Guests and staff touch the front frame of a delivery robot's screen head all day, and it is wiped with cleaner. Measured from the picture's centre at the glass's face, it holds a display whose 220.4 × 141.4 glass stands 4.2 mm proud of a 236 × 157 frame with its foam tape on, and round the glass a black panel 2 mm thick, 269 × 202, centred 3 mm lower. It meets the head's rear shell 18 mm behind the glass on an outline 284 × 219, also centred 3 mm lower; both outlines follow |x/a|^4.5 + |y/b|^4.5 = 1. Ribs on that shell reach 3 mm into the frame, 0.2 mm inside its walls, to keep the two flush, and others back the display against a hard touch. Screws come from behind at x ±126, y −58 and 52, and two microphones listen at x ±28, y 99.4; 1,200 are needed a year.

Display and black panel should end up flush, so the frame's ledge between them is set by subtraction: 4.2 less the 2 mm panel leaves 2.2. I use that for the side walls too, in moulded ABS, so that they cool evenly with the ledge. Toward the seam the outside's half width grows by 3 mm and its half height by 4, and the hollow follows each on its own: if it grew by 3 both ways, the top and bottom walls would thicken to 3.2 mm at the seam. To suit, I ask the rear shell's designer to move its top and bottom ribs outward, by 1 mm at the seam and 0.8 at their tips, which keeps their 0.2 mm.

The panel drops into a pocket with 0.4 mm round it, and the display's frame is taped behind the ledge. The ledge is opened to 222 × 143, which leaves 0.8 mm round the glass. The rim stands 0.8 proud of the panel and shields its edge from knocks.

The sides widen from 278 × 211 near the front to the rear shell's outline. That slope frees the part from the mould and brings the two shells together without a step.

Four 7 mm bosses with 2.8 mm pilot holes take thread-forming screws from behind, so none shows. For the microphones, two 1 mm holes run through the top rim just above the panel, where a finger on the screen does not cover them. They set the rim's front edge at 275 × 208. At 273 × 206 its front face would be 1.6 mm wide and end at y 99.98, and 1.2 mm holes, which reach y 100.0, would break its outer edge. The larger rim and smaller holes leave 1.1 mm outside them and 0.5 mm toward the panel.

CAD program (FreeCAD, mm):

```python
"""Bezel."""

import math
import FreeCAD as App
import Part
from FreeCAD import Vector

THIN = 2.5  # the microphone holes start this far behind the panel's back
PILOT, BOSS_D = 2.8, 7  # bosses for 3.5 thread-forming screws
FACE_Y, FACE_FULL = -3, 4.5  # the outline's centre; 2 would be an ellipse
PICTURE_W, PICTURE_H = 222, 143
FASCIA_A, FASCIA_B, FASCIA_T = 134.5, 101, 2
BEZEL_WALL = 2.2
HEAD_SEAM = -18
BEZEL_ROWS = [(0.8, 137.5, 104), (-3, 139, 105.5), (HEAD_SEAM, 142, 109.5)]  # z, half width, half height
HEAD_SCREWS = [(x, y) for x in (-126, 126) for y in (-58, 52)]
MIC_X, MIC_Y, MIC_HOLE = 28, 99.4, 1


def sin(degrees):
    return math.sin(math.radians(degrees))


def cos(degrees):
    return math.cos(math.radians(degrees))


def tan(degrees):
    return math.tan(math.radians(degrees))


def peg(d, z0, z1, draft):
    """A round boss or core pin on the z axis, d across at z0, that widens by its draft toward z1."""
    height = abs(z1 - z0)
    return Part.makeCone(d / 2, d / 2 + height * tan(draft), height, Vector(0, 0, z0), Vector(0, 0, z1 - z0))


def spline(points, start, end):
    """A cubic spline through points one unit of parameter apart, with the given derivatives at its ends."""
    last = len(points) - 1
    poles = [points[0], points[0] + start / 3, *points[1:-1], points[-1] - end / 3, points[-1]]
    for sweep in range(60):  # each sweep at least halves the error
        for k in range(1, last):
            before = 3 if k == 1 else 2
            after = 3 if k == last - 1 else 2
            poles[k + 1] = (points[k] * 12 - poles[k] * before - poles[k + 2] * after) / (12 - before - after)
    curve = Part.BSplineCurve()
    curve.buildFromPolesMultsKnots(poles, [4] + [1] * (last - 1) + [4], list(range(last + 1)), False, 3)
    return curve.toShape()


def face_outline(z, a, b):
    """The head's outline, between an ellipse and a rectangle."""
    steps = 20
    turns = [k * 180 / steps for k in range(steps + 1)]
    reach = [(abs(cos(t)) ** FACE_FULL + abs(sin(t)) ** FACE_FULL) ** (-1 / FACE_FULL) for t in turns]
    halves = []
    for s in (1, -1):
        points = [Vector(s * a * r * sin(t), FACE_Y - s * s * b * r * cos(t), z) for r, t in zip(reach, turns)]
        way = Vector(s * a * math.pi / steps, 0, 0)
        if s < 0:
            points = [Vector(p.x, p.y, p.z) for p in points]
        halves.append(spline(points, way, way * -1))
    return Part.Wire(halves)


def bezel_body(inset=0):
    if not inset:
        return Part.makeLoft([face_outline(*row) for row in BEZEL_ROWS], True, True)
    (z0, a0, b0), (z1, a1, b1) = BEZEL_ROWS[1:]
    inside = lambda near, far, z: near + (far - near) * (z - z0) / (z1 - z0) - inset  # width and height each follow the outside
    return Part.makeLoft([face_outline(z, inside(a0, a1, z), inside(b0, b1, z)) for z in (-FASCIA_T - inset, z1 - 2)], True, True)


def holes(d, places, z0, z1):
    return [Part.makeCylinder(d / 2, z1 - z0, Vector(x, y, z0)) for x, y in places]


part = bezel_body().cut(bezel_body(BEZEL_WALL))
part = part.cut(Part.Face(face_outline(-FASCIA_T, FASCIA_A + 0.4, FASCIA_B + 0.4)).extrude(Vector(0, 0, 5)))
part = part.cut(Part.makeBox(PICTURE_W, PICTURE_H, 10, Vector(-PICTURE_W / 2, -PICTURE_H / 2, -10)))

boss = peg(BOSS_D, HEAD_SEAM, -FASCIA_T - 1, 0.5)
pilot = peg(PILOT, -FASCIA_T - 2, HEAD_SEAM - 1, 0.25)
part = part.fuse([boss.translated(Vector(x, y, 0)) for x, y in HEAD_SCREWS])
part = part.cut([pilot.translated(Vector(x, y, 0)) for x, y in HEAD_SCREWS])
part = part.cut(holes(MIC_HOLE, [(-MIC_X, MIC_Y), (MIC_X, MIC_Y)], -FASCIA_T - THIN, 5))

result = part
Part.show(result)
```
